Fifty control terminals have to be mounted on the roof of a circuit breaker. They come as five ten-way blocks, each 62 long, with an end clamp of 9.5 at both ends, and all of them snap onto a standard 35 x 7.5 DIN hat profile. Measured from one side edge of the roof, there are 383 mm before the cable hood begins. The roof has three M5 clinch nuts in line, at 14, 189 and 364. They may be a few tenths out, because the roof is bent and welded after it is drilled. The load is only the wiring and the push of a screwdriver. The place is indoors, hands work along it, and 1,500 breakers are built each year.

EN 60715 fixes the section: 35 mm over the lips, a 27 mm hat and 7.5 mm of height. I bend it from 1 mm DC01, lips first. Both long edges of each lip are broken by 0.2 mm before the rail is plated, because hands run along them during wiring and a square sheet edge can cut. That leaves 0.6 mm of the lip's edge flat, and the rail still measures 35 mm over the lips. Zinc with a yellow passivation protects it.

The blocks and clamps need 5 x 62 + 2 x 9.5 = 329 mm, and the outer nuts lie 350 mm apart. A length of 370 mm covers both and stays inside the 383 mm of the roof.

Fifteen slots, 15 x 5.3 mm at a pitch of 25 mm, run along the floor of the hat. The first, middle and last fall on the three nuts, since 7 x 25 = 175 mm. Their length takes up the error between nuts, while the close width keeps the rail straight. The screw heads lie inside the hat, so blocks can pass over the middle one.

CAD program (CadQuery, mm):

```python
"""Terminal rail. x = 0 lies 291 from the side edge of the roof that the nuts are measured from, and z = 0 is the top of the roof."""

import cadquery as cq

M5 = 5
CLOSE_FIT = {M5: 5.3}  # ISO 273, fine
RAIL_W, RAIL_HAT, RAIL_H, RAIL_T = 35, 27, 7.5, 1  # DIN hat rail, EN 60715
RAIL_ENDS = (-287, 83)
RAIL_SLOTS = 15
RAIL_PITCH = 25
BEND_R = 0.8  # inside radius of the bends
EDGE_BREAK = 0.2  # along the lips, before plating

lip, hat, top, slot_l = RAIL_W / 2, RAIL_HAT / 2, RAIL_H - RAIL_T, 15
inner = hat - RAIL_T

# Hat section (y, z), extruded along x
part = (
    cq.Workplane("YZ", origin=(RAIL_ENDS[0], 0, 0))
    .polyline([
        (-lip, top), (-hat, top), (-hat, 0), (hat, 0), (hat, top), (lip, top),
        (lip, RAIL_H), (inner, RAIL_H), (inner, RAIL_T),
        (-inner, RAIL_T), (-inner, RAIL_H), (-lip, RAIL_H),
    ])
    .close()
    .extrude(RAIL_ENDS[1] - RAIL_ENDS[0])
)

# Inside of the bends
part = (
    part.edges("|X")
    .filter(lambda e: abs(e.Center().y) < lip - 0.1 and 0.1 < e.Center().z < RAIL_H - 0.1)
    .fillet(BEND_R)
)

# Outside of the bends
part = (
    part.edges("|X")
    .filter(lambda e: abs(e.Center().y) < lip - 0.1 and not 0.1 < e.Center().z < RAIL_H - 0.1)
    .fillet(BEND_R + RAIL_T)
)

# Long edges of the lips, where hands run along
part = (
    part.edges("|X")
    .filter(lambda e: abs(e.Center().y) > lip - 0.1)
    .chamfer(EDGE_BREAK)
)

slots = (
    cq.Workplane("XY", origin=(sum(RAIL_ENDS) / 2, 0, 0))
    .rarray(RAIL_PITCH, 1, RAIL_SLOTS, 1)
    .slot2D(slot_l, CLOSE_FIT[M5])
    .extrude(RAIL_T)
)

result = part.cut(slots)
```
